A revolving door hangs from this spindle, and a belt pulley on top turns it through 104 degrees and back.

Heights are from the top of the door's 4 mm steel carrier.

- Carrier: a 10.2 mm centre hole and three 4.5 mm holes on a 24 mm circle, screwed from below.
- Two ball bearings 10 x 22 x 6 at heights 8.5 and 20.5, with a spacer between them. Their inner rings are 13.8 mm outside.
- The bearing housing's underside is at 6.5 mm, with a 19 mm throat.
- Pulley: 10 mm bore, from 30.5 mm up, with an M5 set screw at 34.3 mm. The belt runs at 44.4 mm and pulls with 120 N.
- The door weighs 1.2 kg, centred 135 mm off the axis.
- The spindle must not drop out of its bearings.
- Clean indoor air; 2,000 a year.

The spindle joins carrier, bearings and pulley on one axis, so I turn it in one piece. Stainless 303 cuts freely and needs no plating that would alter the fits.

A 34 x 5 mm flange lies on the carrier, tapped M4 for its three screws, and stays 1.5 mm under the housing. Below it, a 4 mm stub centres the carrier. Above, a 13 mm neck passes the throat and ends at 8.5 mm as the bearing's shoulder, touching only the inner ring.

The shaft is 9.98 mm. The spindle only swings slowly through 104 degrees under light loads, so the inner rings may slide on. A circlip in a 9.6 mm groove at 26.5 mm carries the door on the bearings. The belt bends that groove with 120 x 17.9 = 2,150 N mm, or 25 MPa. A 0.5 mm flat from 30.5 mm up gives the set screw its seat.

The model, in CadQuery:

```python
"""Door spindle."""

import math
import cadquery as cq

EDGE = 0.5  # lead-in chamfer of machined pieces
DOOR_WALL = 3.5
DOOR_TOP = 892
SECTOR_T = 4
SECTOR_TOP = DOOR_TOP - DOOR_WALL
BEARING_BORE = 10
BEARING_W = 6
BEARING_Z = (897, 909)
SPINDLE_D = BEARING_BORE - 0.02
SPINDLE_FLANGE, SPINDLE_T, SPINDLE_NECK, SPINDLE_PCD, SPINDLE_TOP, SPINDLE_FLAT = 34, 5, 13, 24, 938, 0.5
CLIP_GROOVE, CLIP_SLOT = 9.6, 1.1  # DIN 471 for a 10 shaft
PULLEY_Z = 919


def polar(radius, degrees):
    return radius * math.cos(math.radians(degrees)), radius * math.sin(math.radians(degrees))


SPINDLE_SCREWS = [polar(SPINDLE_PCD / 2, a) for a in (30, 150, 270)]

SPINDLE_SEAT, SPINDLE_CLIP, SPINDLE_L = BEARING_Z[0] - SECTOR_TOP, BEARING_Z[1] + BEARING_W - SECTOR_TOP, SPINDLE_TOP - SECTOR_TOP

r = SPINDLE_D / 2
clip_groove = (
    cq.Workplane("XY", origin=(0, 0, SPINDLE_CLIP))
    .circle(SPINDLE_NECK / 2)
    .circle(CLIP_GROOVE / 2)
    .extrude(CLIP_SLOT)
)
flat = cq.Workplane("XY", origin=(r - SPINDLE_FLAT, 0, PULLEY_Z - SECTOR_TOP)).box(
    r + SPINDLE_FLAT, 2 * r, SPINDLE_TOP - PULLEY_Z, centered=(False, True, False)
)
screws = cq.Workplane("XY").pushPoints(SPINDLE_SCREWS).circle(2).extrude(SPINDLE_T)

spindle = (
    cq.Workplane("XY", origin=(0, 0, -SECTOR_T))
    .circle(r)
    .extrude(SECTOR_T + SPINDLE_L)
    .edges("%CIRCLE")
    .chamfer(EDGE)
    .union(cq.Workplane("XY").circle(SPINDLE_FLANGE / 2).extrude(SPINDLE_T))
    .union(cq.Workplane("XY").circle(SPINDLE_NECK / 2).extrude(SPINDLE_SEAT))
    .cut(clip_groove)
    .cut(flat)  # flat for the set screw
    .cut(screws)  # M4
)

result = spindle
```
